Needed: the gear cover of a micro servo, which also mounts it. Datum: centre of the joint face, x toward the output, z up, in mm.

- Tray face at z 0; 1.7 screws at x ±11.75. A pushrod pulls up to 9.8 N along x at z 11.
- Case below: 20.2 x 8.6, with a lip 0.5 high, 18 x 6.4 outside, left out at the corners (past x ±7.55 and y ±1.7) and from x -1.65 to 4.55.
- Output at x 5.7: 4.0 journal; teeth to radius 3.17, top z 5.85. A nub 1.8 wide, radius 3.15, top z 6.55, points to +x at neutral and must stop at ±90 degrees.
- Fixed 0.8 pins end at z 7.3 (x 1.45) and z 4.9 (x -2.7); steady them.
- Wheels: x 1.45, radius 3.42 to z 0.8 and 3.25 to z 3.25, gear top z 5.9; x 5.7, radius 3.29 to z 1.7; x -2.7, radius 2.72 to z 1.65. None may lift. The motor's pinion at x -6.15 has radius 1.05 and ends at z 1.9, its shaft at z 2.0.
- Screws of 1 rise to z 2.3 at (-8.8, -2.95) and (8.8, 2.95).
- A horn turns above z 8.7.
- 300,000 a year.

The cover is bearing, gear keeper and mount at once, so I make it one ABS moulding, parted on the underside of the ears. All its inner features then draw downward.

Walls are mostly 1.05, but the 3.42 wheel leaves only 0.7 beside it for a short height. A tower rises over the output, with a side lobe round the longer pin. Its bore is 4.07, which gives the journal 0.07 of play. Two lugs inside stop the nub at 90 degrees each side and hold the output gear down. A pad and a post do the same for the gears on the pins, whose ends stand in blind 0.82 seats.

The ears are 7.6 wide and 1.05 thick. The pushrod's pull lifts one ear with 9.8 x 11 / 23.5 = 4.6 N, about 5 MPa at the root, which has a 0.3 fillet. The screws cut their own thread in 0.85 pilots.

The part in build123d (millimetres):

```python
"""Top cover. Here z counts from the bottom of the servo, so the joint face lies at z 14.5; x and y are the brief's."""

from collections import namedtuple
from math import atan2, degrees, radians, tan
from build123d import *

LENGTH, WIDTH, CORNER_R = 20.2, 8.6, 0.8  # at the upper seam, where the case is widest
DRAFT = 0.5
WALL = 1.05  # the general wall, and the ears; it is thinner round the wheels and the tower
WHEEL_ROOM_D, GEAR_ROOM_D, TOWER_WALL = 7.2, 6.85, 0.9  # round the wheel of gear 2, those of gears 3 and 4, and the output gear
UPPER_SEAM = 14.5
ROOF, ROOF_KNEE_X, ROOF_LOW, EDGE_R = 19.1, -3.3, 17.7, 0.25
LOBE_D, WAIST_R, LOBE_FOOT_R = 5.4, 0.4, 0.4
TOWER_D, TOWER_UNDER = 8.5, 21.1
PIN_BOSS_D, PIN_BOSS_H = 1.9, 0.8
MARK_D = 2
MARK_DEPTH = 0.1
EAR_SPAN, EAR_WIDTH, EAR_R, EAR_T = 27.3, 7.6, 4.6, WALL
EAR_ROOT_R = 0.3
MOUNT_PITCH, MOUNT_HOLE = 23.5, 2
SCREW_PITCH = (17.6, 5.9)  # four corners are cored and two diagonal ones used; set in for a wall that fills
SCREW_PILOT = 0.85
SCREW_LEAD_IN = 0.15
BOSS_R = 1.2
PILOT_END = {-1: 17.3, 1: 18.2}  # at the motor end and at the output end
FIT = 0.05  # taper of the hold-down post, and overlap of the root fillets with the walls
LEAD_IN = 0.1
OUTPUT_X, PIN_A_X, PIN_B_X, MOTOR_X = 5.7, 1.45, -2.7, -6.15
PIN_A_L = 9
PIN_B_L = 6
PIN_A_Z = 12.8
PIN_B_Z = 13.4
PIN_END_PLAY = 0.15
PIN_SEAT_D = 0.82
END_PLAY = 0.05
Gear = namedtuple("Gear", "x z wheel_face height")  # z: the flat side of the wheel
GEAR_1 = Gear(PIN_B_X, 16.15, 0.75, 1.6)  # pinion downward
GEAR_2 = Gear(PIN_A_X, 14.6, 0.7, 1.65)
GEAR_3 = Gear(OUTPUT_X, 15.4, 0.8, 2.4)
GEAR_4 = Gear(PIN_A_X, 16.3, 1.45, 4.1)
PAD_D = 1.8
HOLD_DOWN_D = 1
HOLD_DOWN_X = -3.85
OUTPUT_Z, OUTPUT_FACE = 17.85, 2.5
JOURNAL_D = 4
JOURNAL_PLAY = 0.07
NUB_W, STOP_W = 1.8, 1.2
TOWER_TOP = TOWER_UNDER + WALL
STOP_Z = OUTPUT_Z + OUTPUT_FACE + END_PLAY
SCREW_CORNERS = [(s * SCREW_PITCH[0] / 2, s * SCREW_PITCH[1] / 2) for s in (-1, 1)]
ROOF_SLOPE = degrees(atan2(ROOF - ROOF_LOW, ROOF_KNEE_X + LENGTH / 2))
BOTTOM = (Align.CENTER, Align.CENTER, Align.MIN)


def level(z, down=False):
    """A sketch plane at height z, looking up or down."""
    return Plane((0, 0, z), x_dir=(1, 0, 0), z_dir=(0, 0, -1 if down else 1))


def lean(height):
    return abs(height) * tan(radians(DRAFT))


def case_outline(z, inset=0):
    """The case's outline at height z: it leans in from the upper seam, both ways."""
    inset += lean(z - UPPER_SEAM)
    with BuildSketch() as outline:
        RectangleRounded(LENGTH - 2 * inset, WIDTH - 2 * inset, max(CORNER_R - inset, 0.1))
    return outline.sketch


def corner_posts(radius):
    """The four corners, filled out to a radius round their screw holes."""
    with BuildSketch() as posts:
        with GridLocations(LENGTH, WIDTH, 2, 2):
            RectangleRounded(LENGTH - SCREW_PITCH[0] + 2 * radius, WIDTH - SCREW_PITCH[1] + 2 * radius, radius)
    return posts.sketch


def drafted(outline, start, end):
    """An outline extruded from one height to another, narrowing by the mould's draft."""
    plane = level(start, down=end < start)
    with BuildPart(mode=Mode.PRIVATE) as prism:
        with BuildSketch(plane):
            add(outline)
        extrude(amount=abs(end - start))
    return [solid.draft(solid.faces().filter_by(Axis.Z, reverse=True), plane, DRAFT) for solid in prism.solids()]


def tower_outline():
    """The round over the output gear and its side lobe round pin A, blended at the waist."""
    big, small, blend, apart = TOWER_D / 2, LOBE_D / 2, WAIST_R, OUTPUT_X - PIN_A_X
    along = (apart ** 2 + (small + blend) ** 2 - (big + blend) ** 2) / (2 * apart)
    centre = Vector(PIN_A_X + along, ((small + blend) ** 2 - along ** 2) ** 0.5)
    on_big, on_small = (Vector(x, 0) + (centre - Vector(x, 0)).normalized() * r for x, r in ((OUTPUT_X, big), (PIN_A_X, small)))
    with BuildSketch() as tower:
        with BuildLine():
            ThreePointArc(on_big, (OUTPUT_X + big, 0), (on_big.X, -on_big.Y))
            ThreePointArc(on_small, (PIN_A_X - small, 0), (on_small.X, -on_small.Y))
            mirror(RadiusArc(on_big, on_small, blend), Plane.XZ)
        make_face()
    return tower.sketch


def above_slope(drop=0):
    """Side view of what lies over the sloped roof, or over its underside."""
    with BuildSketch() as wedge:
        with Locations(Location((ROOF_KNEE_X, ROOF - drop), ROOF_SLOPE)):
            Rectangle(LENGTH, WIDTH, align=(Align.CENTER, Align.MIN))
    return wedge.sketch


def lead_in(x, y, z, d, down=False, size=LEAD_IN):
    """The chamfer at the mouth of a hole that runs up from z, or down."""
    with BuildPart(mode=Mode.PRIVATE) as cone:
        with Locations(Location((x, y, z), (180 * down, 0, 0))):
            Cone(d / 2 + size, d / 2 - size, 2 * size, align=BOTTOM)
    return cone.part


with BuildPart() as room:
    add(drafted(case_outline(UPPER_SEAM, WALL), UPPER_SEAM, ROOF - WALL))
    add(drafted(corner_posts(BOSS_R + lean(ROOF - WALL - UPPER_SEAM)), ROOF - WALL, UPPER_SEAM), mode=Mode.SUBTRACT)
    with BuildSketch(Plane.XZ):
        add(above_slope(WALL))
    extrude(amount=WIDTH, both=True, mode=Mode.SUBTRACT)
    # Room for the three wheels that fill the case's width, and inside the tower and its lobe
    for size, d in ((GEAR_2, WHEEL_ROOM_D), (GEAR_3, GEAR_ROOM_D), (GEAR_4, GEAR_ROOM_D)):
        with Locations((size.x, 0, UPPER_SEAM)):
            Cylinder(d / 2, size.z + size.wheel_face + 4 * END_PLAY - UPPER_SEAM, align=BOTTOM)
    with BuildSketch(level(UPPER_SEAM)):
        for x, d in ((OUTPUT_X, TOWER_D), (PIN_A_X, LOBE_D)):
            with Locations((x, 0)):
                Circle(d / 2 - TOWER_WALL)
    extrude(amount=TOWER_UNDER - UPPER_SEAM)
    # Post that keeps gear 1 down, and the thrust pad over gear 4
    with Locations((HOLD_DOWN_X, 0, GEAR_1.z + 2 * END_PLAY)):
        Cone(HOLD_DOWN_D / 2, HOLD_DOWN_D / 2 + FIT, ROOF - GEAR_1.z, align=BOTTOM, mode=Mode.SUBTRACT)
    with Locations((PIN_A_X, 0, GEAR_4.z + GEAR_4.height + END_PLAY)):
        Cylinder(PAD_D / 2, WALL, align=BOTTOM, mode=Mode.SUBTRACT)
    # Two lugs that keep the output gear down and stop its nub
    with BuildSketch(level(STOP_Z)):
        with Locations((OUTPUT_X - (NUB_W + STOP_W) / 2, 0)):
            Rectangle(STOP_W, WIDTH)
        with Locations((OUTPUT_X, 0)):
            Circle((JOURNAL_D + JOURNAL_PLAY) / 2 + 1.2 * LEAD_IN, mode=Mode.SUBTRACT)
    extrude(amount=TOWER_UNDER - STOP_Z, mode=Mode.SUBTRACT)
with BuildPart() as cover:
    add(drafted(case_outline(UPPER_SEAM), UPPER_SEAM, ROOF))
    with BuildSketch(Plane.XZ):
        add(above_slope())
    extrude(amount=WIDTH, both=True, mode=Mode.SUBTRACT)
    fillet([e for e in cover.edges() if min(v.Z for v in e.vertices()) > ROOF_LOW - 1], EDGE_R)
    # Tower with its side lobe, which is blended into the roof
    add(drafted(tower_outline(), ROOF - WALL, TOWER_TOP))
    fillet(cover.edges().group_by(Axis.Z)[-1], EDGE_R)
    with BuildSketch(Plane.XZ):
        with Locations((PIN_A_X - LOBE_D / 2 + FIT, ROOF)):
            Rectangle(2 * LOBE_FOOT_R, 2 * LOBE_FOOT_R)
            with Locations((-LOBE_FOOT_R, LOBE_FOOT_R)):
                Circle(LOBE_FOOT_R, mode=Mode.SUBTRACT)
    revolve(axis=Axis((PIN_A_X, 0, 0), (0, 0, 1)))
    # Bosses over the two gear pins
    for x, z in ((PIN_B_X, ROOF), (PIN_A_X, TOWER_TOP)):
        with Locations((x, 0, z - WALL)):
            Cylinder(PIN_BOSS_D / 2, WALL + PIN_BOSS_H, align=BOTTOM)
        fillet(cover.faces().sort_by_distance((x, 0, z + PIN_BOSS_H))[0].edges(), EDGE_R)
    # Mounting ears
    with BuildSketch(level(UPPER_SEAM)):
        SlotOverall(EAR_SPAN, 2 * EAR_R)
        Rectangle(EAR_SPAN + 1, EAR_WIDTH, mode=Mode.INTERSECT)
    extrude(amount=EAR_T)
    with BuildSketch(Plane.XZ):
        for end in (-1, 1):
            with Locations((end * (LENGTH / 2 - FIT), UPPER_SEAM + EAR_T)):
                Rectangle(2 * EAR_ROOT_R, 2 * EAR_ROOT_R)
                with Locations((end * EAR_ROOT_R, EAR_ROOT_R)):
                    Circle(EAR_ROOT_R, mode=Mode.SUBTRACT)
    extrude(amount=WIDTH / 2 - CORNER_R, both=True)
    with Locations((0, 0, UPPER_SEAM)), GridLocations(MOUNT_PITCH, 0, 2, 1):
        Cylinder(MOUNT_HOLE / 2, EAR_T, align=BOTTOM, mode=Mode.SUBTRACT)
    add(room.part, mode=Mode.SUBTRACT)
    # Bearing of the output, seats of the pins, pilots of the case screws
    with Locations((OUTPUT_X, 0, TOWER_UNDER)):
        Cylinder((JOURNAL_D + JOURNAL_PLAY) / 2, WALL, align=BOTTOM, mode=Mode.SUBTRACT)
    add(lead_in(OUTPUT_X, 0, TOWER_UNDER, JOURNAL_D + JOURNAL_PLAY), mode=Mode.SUBTRACT)
    for x, mouth, end in ((PIN_A_X, GEAR_4.z + GEAR_4.height + END_PLAY, PIN_A_Z + PIN_A_L), (PIN_B_X, ROOF - WALL, PIN_B_Z + PIN_B_L)):
        with Locations((x, 0, mouth)):
            Cylinder(PIN_SEAT_D / 2, end + PIN_END_PLAY - mouth, align=BOTTOM, mode=Mode.SUBTRACT)
        add(lead_in(x, 0, mouth, PIN_SEAT_D), mode=Mode.SUBTRACT)
    for end, z in PILOT_END.items():
        with Locations((end * SCREW_PITCH[0] / 2, 0, UPPER_SEAM)), GridLocations(0, SCREW_PITCH[1], 1, 2):
            Cylinder(SCREW_PILOT / 2, z - UPPER_SEAM, align=BOTTOM, mode=Mode.SUBTRACT)
    add([lead_in(x, y, UPPER_SEAM, SCREW_PILOT, size=SCREW_LEAD_IN) for x, y in SCREW_CORNERS], mode=Mode.SUBTRACT)
    with Locations(Location((MOTOR_X, 0, ROOF - (ROOF_KNEE_X - MOTOR_X) * tan(radians(ROOF_SLOPE))), (0, -ROOF_SLOPE, 0))):
        Cone(MARK_D / 2 - MARK_DEPTH, MARK_D / 2 + MARK_DEPTH, 2 * MARK_DEPTH, mode=Mode.SUBTRACT)

result = cover.part
```
